Two upright steel plates, 5 mm thick, carry the shafts of a spring mechanism in a circuit breaker. A crossbar is needed at their upper rear corner.

Requirements:
- Hold the plates' inner faces 95 mm apart and parallel.
- Each plate has a 9 mm hole for an M8 bolt on the crossbar's axis, put in from outside.
- The plates' top edge runs 10 mm above that axis. Their sloping rear corner passes 11 mm from it. The crossbar stays inside both.
- The springs' forces run up and down within the plates, so the crossbar carries little more than the clamping of its bolts.
- It must fit in any rotation.
- Indoor air, -25 to +40 °C.
- 1,500 a year.

A plain spacer under clamping load needs no special steel: S235 round bar, turned to length, tapped and zinc-plated. Facing both ends on the lathe makes them square to the axis, and that keeps the plates parallel.

The post is round, so it has no corner to line up with the plates' sloping edge and can be bolted in at any angle. At 14 mm diameter it stays 3 mm below the top edge and 4 mm inside the slope.

The diameter also has to bear on the plate around a 9 mm hole. After the 0.5 mm chamfer a ring from 9 to 13 mm is left. A 10 mm post would have no contact at all. Around the M8 thread there are 3 mm of steel.

Each end is threaded 20 mm deep and drilled to 24 mm, so the tap has room to run out. The two holes leave about 44 mm of solid bar between their points.

CAD program (OpenSCAD, mm):

```openscad
// Top post.

$fn = 96;

LEAD_IN = 0.5;  // chamfer on a shaft's end
TAP_DRILL = 6.8;
BLIND_THREAD = [20, 24];  // depth of the thread and of the drilled hole
DRILL_POINT = 140;  // the angle in which the drilled hole ends
INNER = 47.5;
TOP_POST_D = 14;  // the post's diameter
THREAD_D = 8;
eps = 0.01;

// Blind hole with its mouth at the origin, going up along z.
module tapped_hole(d) {
    threaded = BLIND_THREAD[0];
    drilled = BLIND_THREAD[1];
    core = TAP_DRILL / 2;
    rotate_extrude()
        polygon([
            [0, -eps],
            [d / 2, -eps],
            [d / 2, threaded],
            [core, threaded],
            [core, drilled],
            [0, drilled + core / tan(DRILL_POINT / 2)]
        ]);
}

module tapped_ends(d) {
    for (side = [-1, 1])
        translate([side * INNER, 0, 0])
            rotate([0, -side * 90, 0])
                tapped_hole(d);
}

// Round bar along x, chamfered at both ends.
module shaft(d, half_length) {
    r = d / 2;
    rotate([0, 90, 0])
        rotate_extrude()
            polygon([
                [0, -half_length],
                [r - LEAD_IN, -half_length],
                [r, -half_length + LEAD_IN],
                [r, half_length - LEAD_IN],
                [r - LEAD_IN, half_length],
                [0, half_length]
            ]);
}

difference() {
    shaft(TOP_POST_D, INNER);
    tapped_ends(THREAD_D);
}
```
